Below each motor pod of a spraying drone hangs a spray head, and the joint between them must keep water out of the pod's electronics. Measured from the rotor's axis, the head's flange is an eight-sided plate of 72 by 50 mm, and the pod's flat floor runs from 39 mm on the arm's side to 44 mm on the other. Within the flange the head is open, 35 mm across. Four blind pockets open in the pod's floor above the flange, and two of them reach out past its slanting edges on the side away from the arm. Four M3 screws, tightened to 0.6 N m, pull the head up. Round them four stop rings, 6 mm across, stand at ±31 and ±12.5 mm and hold the two faces 1.6 mm apart. An 8 mm hose crosses the joint 28 mm towards the arm, and a 3.5 mm lead 11 mm towards it; both need sealing as well. Spray, wash water, sun and vibration act on the joint, and 12,000 are used a year.

One flat rubber pad can seal the faces, the hose and the lead together. I take 2 mm EPDM sheet, which stands weather and wash water. Oils and the solvents in some sprays swell it, so the head is washed after work and a swollen pad is changed. The stop rings end the squeeze at 1.6 mm, a fifth of its thickness, however hard the screws are tightened.

The screws must first bring the faces down to the rings, and the four together pull about 4 kN. They press some 1,800 mm² of the pad, about twice the area of its free edges. Gripped dry, rubber of 60 Shore A then has a stiffness of 4.45 × (1 + 2 × 0.57 × 2²) = 25 MPa, and a fifth of squeeze takes about 9 kN: the head would hang on the rubber, and the screws would slacken as it creeps. The sheet must therefore be of 40 Shore A, which takes 4.2 kN dry, and both its faces are wiped with silicone grease. The rubber can then slide outward, and the force falls towards 0.7 kN.

The outline follows the flange but is 1.5 mm larger all round, so a pad laid slightly off still covers the edge. At 75 mm long it stays within the pod's flat floor. Two of its slanting edges cross pockets there, but these are blind and let no water into the pod.

The hose hole is 7.5 mm for an 8 mm hose, and the lead hole 3 mm for a 3.5 mm lead, so the rubber grips both. The four holes for the stop rings are 6 mm, and the rings locate the pad during assembly. Every cut is straight through, so a steel-rule die makes the piece in one stroke.

CAD program (FreeCAD, mm):

```python
"""Atomizer pad. Seals the pod's floor, and grips the hose and the disc motor's lead."""

import FreeCAD as App
import Part
from FreeCAD import Vector


def both(points):
    """The points and their mirror images across the centre line, in order round the outline."""
    return [*points, *[(x, -y) for x, y in reversed(points)]]


def corners(x, y, cx=0, cy=0):
    return [(cx + x, cy + y), (cx - x, cy + y), (cx - x, cy - y), (cx + x, cy - y)]


LANES = {"plus": (-6, 9, 5), "minus": (-6, 2, 5), "bus": (-6, -5, 3), "hose": (7, 7, 8)}  # across the arm's bore: y, z and diameter
DISC_LEAD_X = -11
LIMITER_D = 6
PAD_T = 2
NOZZLE_PLAN = both([(36, 17), (14, 25), (-14, 25), (-36, 17)])
NOZZLE_SCREWS = corners(31, 12.5)
VALVE_X = -28
HOSE_D = LANES["hose"][2]


def pegs(spots, d, start, end):
    """Round bosses or holes, d across."""
    return [Part.makeCylinder(d / 2, end - start, Vector(x, y, start)) for x, y in spots]


plan = Part.Face(Part.makePolygon([Vector(x, y, 0) for x, y in NOZZLE_PLAN + NOZZLE_PLAN[:1]]))
pad = plan.makeOffset2D(1.5, join=2).extrude(Vector(0, 0, PAD_T))
pad = pad.makeFillet(6 + 1.5, [e for e in pad.Edges if e.BoundBox.ZLength > PAD_T / 2])

holes = pegs([(VALVE_X, 0)], HOSE_D - 0.5, 0, PAD_T)
holes += pegs([(DISC_LEAD_X, 0)], 3, 0, PAD_T)
holes += pegs(NOZZLE_SCREWS, LIMITER_D, 0, PAD_T)
pad = pad.cut(holes)

result = pad
Part.show(result)
```
